Rear housing of a drone's camera, which tilts between the arms of a fork. Datum: the tilt axis at the camera's middle; x along it, y rearward, z up, in mm.

At x 13.5 it meets the tilt motor's rotor: 12 across, bore 2.4, two M1.4 holes at z ±3, 6 mN m. On the other side a 6 x 10 x 3 bearing, x −16.9 to −13.9, runs on the fork's hollow pin, inside a 12.8 bore; the camera's leads leave through the pin. From x −17.2 outward the fork has a ring segment, radius 4.8 to 6.4, open from 50° below to 125° above straight rearward. It must stop the camera at 35° up and 110° down.

The image board, 19.6 square, has its back at y −1.5 and screws at x/z 7/−7 and −7/7.5. The front cover joins at y −7: 26.6 x 26, corners 4. The fork's arms are at x ±14, its cross bar at y 15.3. 60,000 a year.

Every gram here loads the tilt motor, so the case is a thin cup: PC-ABS, 1.2 mm walls, moulded along the line of sight. Slides form the motor seat and the bearing boss.

The back decides the shape. A square corner would swing at about 19 mm and hit the cross bar at 15.3. Rounded to 12 mm, the corners swing at 13.9. The closest point is then the lower front edge, which passes 0.7 mm from the bar at the lower stop.

On the motor side a 2.36 mm spigot centres the rotor by its bore. On the other, a 12.3 mm boss holds the bearing and is open behind it for the leads. A lug 30° wide on its rim meets the ends of the fork's segment: 50 − 15 = 35° up and 125 − 15 = 110° down. At 6 mN m it takes about 1 N.

Two posts from the back wall carry the image board. Three shallow grooves mark the back's shoulder.

CAD program (build123d, mm):

```python
"""Camera case."""

import math
from collections import namedtuple
from functools import cache
from build123d import *

SIDES = (1, -1)  # left, right


def polar(r, degrees):
    return r * math.cos(math.radians(degrees)), r * math.sin(math.radians(degrees))


def rect(a0, a1, b0, b1, r=0):
    """Corners (a, b, radius) of a rectangle."""
    return [(a0, b0, r), (a1, b0, r), (a1, b1, r), (a0, b1, r)]


def centred(width, height, r=0, a=0, b=0):
    return rect(a - width / 2, a + width / 2, b - height / 2, b + height / 2, r)


def pairs(*places):
    """Each place (x, y), on the left and on the right."""
    return [(side * x, y) for x, y in places for side in SIDES]


THIN = 1.2
DRAFT = 1
Screw = namedtuple("Screw", "d pilot clear boss sink cup")  # thread, cored pilot, clearance hole, boss, counterbore, tube round it
SMALL_SCREW = Screw(1.4, 1.1, 1.6, 3.4, 3, 5)
GM_D = 12
GM_PCD = 6
GM_BORE = 2.4
GM_CLEAR = 1.5
GM_PILOT = 1.1
GM_FIT = 0.04
PITCH_LUG, PITCH_LUG_X = 30, (17.2, 18.6)  # the camera's stop lug: its angle, and where it meets the block in the yoke arm
CUP_BORE = 12.8
YOKE_OUT = 20.5
IDLER = (6, 10, 3)
CAMERA_HALF = 13.3
CAMERA_SEAM = -7
CAMERA_BACK = 13.6
CAMERA_PAD = 13.5
CAMERA_SECTION = centred(2 * CAMERA_HALF, 26, 4)
SENSOR_Y, SENSOR_POSTS = -1.5, [(7, -7), (-7, 7.5)]  # back of the image board
CUT = Mode.SUBTRACT
KEEP = Mode.INTERSECT


def tan(degrees):
    return math.tan(math.radians(degrees))


def inset(corners, by):
    """The outline with its edges moved inward: by one distance, or by one for the edge after each corner."""
    n, points = len(corners), [Vector(*c[:2]) for c in corners]
    by = by if isinstance(by, (list, tuple)) else [by] * n
    hand = math.copysign(1, sum(points[k - 1].cross(points[k]).Z for k in range(n)))
    moved = []
    for k, corner in enumerate(corners):
        p, q = (points[k] - points[k - 1]).normalized(), (points[(k + 1) % n] - points[k]).normalized()
        turn = hand * p.cross(q).Z
        point, r = points[k] + (q * by[k - 1] - p * by[k]) / turn, corner[2] if len(corner) > 2 else 0
        moved.append((point.X, point.Y, r and max(r - math.copysign(1, turn) * max(by[k - 1], by[k]), min(r, 0.3))))
    return moved


def spot(a, b, level, along):
    """The point (a, b) of a sketch that lies across the axis named, at that level on it."""
    return Vector({"x": (level, a, b), "y": (a, level, b), "z": (a, b, level)}[along])


def outline(corners, level, along="z"):
    """A closed wire with rounded corners, at one level or at one for each corner."""
    n = len(corners)
    points = [spot(c[0], c[1], h, along) for c, h in zip(corners, level if isinstance(level, list) else [level] * n)]
    bends = []
    for k, corner in enumerate(corners):
        p, q = (points[k] - points[k - 1]).normalized(), (points[(k + 1) % n] - points[k]).normalized()
        back = (corner[2] if len(corner) > 2 else 0) * tan(p.get_angle(q) / 2)
        bends.append((points[k] - p * back, p, points[k] + q * back))
    edges = []
    for k, (start, heading, end) in enumerate(bends):
        if (end - start).length > 1e-6:
            edges.append(Edge.make_tangent_arc(start, heading, end))
        if (bends[(k + 1) % n][0] - end).length > 1e-6:
            edges.append(Edge.make_line(end, bends[(k + 1) % n][0]))
    return Wire(edges)


class Prism(BasePartObject):
    """An outline extruded from start to end; it narrows on the way by the draft."""

    def __init__(self, corners, start, end, draft=DRAFT, along="z", mode=Mode.ADD):
        if draft:
            solid = Solid.make_loft([outline(corners, start, along), outline(inset(corners, abs(end - start) * tan(draft)), end, along)], ruled=True)
        else:
            solid = Solid.extrude(Face(outline(corners, start, along)), spot(0, 0, end - start, along))
        super().__init__(solid, mode=mode)


class Peg(BasePartObject):
    """A boss or cored hole of diameter d at start; it narrows toward end by the draft."""

    def __init__(self, d, start, end, draft=DRAFT, along="z", at=(0, 0), mode=Mode.ADD):
        plane, length = Plane(spot(*at, start, along), z_dir=spot(0, 0, end - start, along)), abs(end - start)
        solid = Solid.make_cone(d / 2, d / 2 - length * tan(draft), length, plane) if draft else Solid.make_cylinder(d / 2, length, plane)
        super().__init__(solid, mode=mode)


def pilot(screw, mouth, depth, along="z", at=(0, 0)):
    """Cores the hole for a thread-forming screw, with its lead-in; depth is signed."""
    Peg(screw.pilot + 0.06, mouth, mouth + depth, 0.6, along, at, mode=CUT)
    Peg(screw.d + 0.1, mouth, mouth + math.copysign(0.4, depth), 35, along, at, mode=CUT)


def motor_screw_places():
    return pairs((GM_PCD / 2, 0))


def rotor_spigot(face, way, along, at=(0, 0)):
    """Centres a motor's rotor by its bore."""
    Peg(GM_BORE - GM_FIT, face - way * 0.1, face + way * (GM_PILOT - 0.3), 0, along, at)
    Peg(GM_BORE - GM_FIT, face + way * (GM_PILOT - 0.3), face + way * GM_PILOT, 40, along, at)


def sector(r, start, end):
    """Corners of a fan from the origin that covers the arc between two angles."""
    return [(0, 0), *(polar(1.5 * r, start + (end - start) * k / 4) for k in range(5))]


def idler_x():
    """The idler bearing's outer face."""
    return -CAMERA_HALF - 3.6


def camera_body(wall=0.0):
    with BuildPart() as body:
        Prism(inset(CAMERA_SECTION, wall), CAMERA_SEAM, CAMERA_BACK + 1, along="y")
        Prism(inset([(CAMERA_SEAM - 5, -13.3), (CAMERA_BACK, -13, 12), (CAMERA_BACK, 13, 12), (CAMERA_SEAM - 5, 13.3)], wall), -20, 20, 0, "x", mode=KEEP)
    return body.part


@cache
def make_camera_case():
    with BuildPart() as posts:
        for at in SENSOR_POSTS:
            Peg(SMALL_SCREW.boss, SENSOR_Y, CAMERA_BACK, -0.6, "y", at)
        add(camera_body(THIN / 2), mode=KEEP)
    with BuildPart() as grooves:  # on the back's shoulder
        for x in (4, 6, 8):
            Prism(centred(1, 8, 0, x, 12), 3, CAMERA_BACK, -DRAFT, "y")
        add(camera_body(0.2), mode=CUT)
    with BuildPart() as case:
        add(camera_body())
        Peg(GM_D - 1, CAMERA_HALF - 1, CAMERA_PAD, 0, "x")
        rotor_spigot(CAMERA_PAD, 1, "x")
        Peg(IDLER[1] + 2.3, 1 - CAMERA_HALF, idler_x(), 0.6, "x")
        with BuildPart():  # stop lug
            Peg(IDLER[1] + 2.2, idler_x(), -PITCH_LUG_X[1], 0, "x")
            Prism(sector(CUP_BORE, -PITCH_LUG / 2, PITCH_LUG / 2), idler_x(), -YOKE_OUT, 0, "x", mode=KEEP)
        add(camera_body(THIN), mode=CUT)
        add(posts.part)
        Peg(IDLER[1] + GM_FIT, idler_x() + IDLER[2], -YOKE_OUT, 0, "x", mode=CUT)
        Peg(IDLER[1] - 0.8, idler_x(), -10, 0, "x", mode=CUT)
        for z, _ in motor_screw_places():
            Peg(GM_CLEAR, 10, CAMERA_PAD, 0, "x", (0, z), mode=CUT)
        for at in SENSOR_POSTS:
            pilot(SMALL_SCREW, SENSOR_Y, 4, "y", at)
        add(grooves.part, mode=CUT)
    return case.part


result = make_camera_case()
```
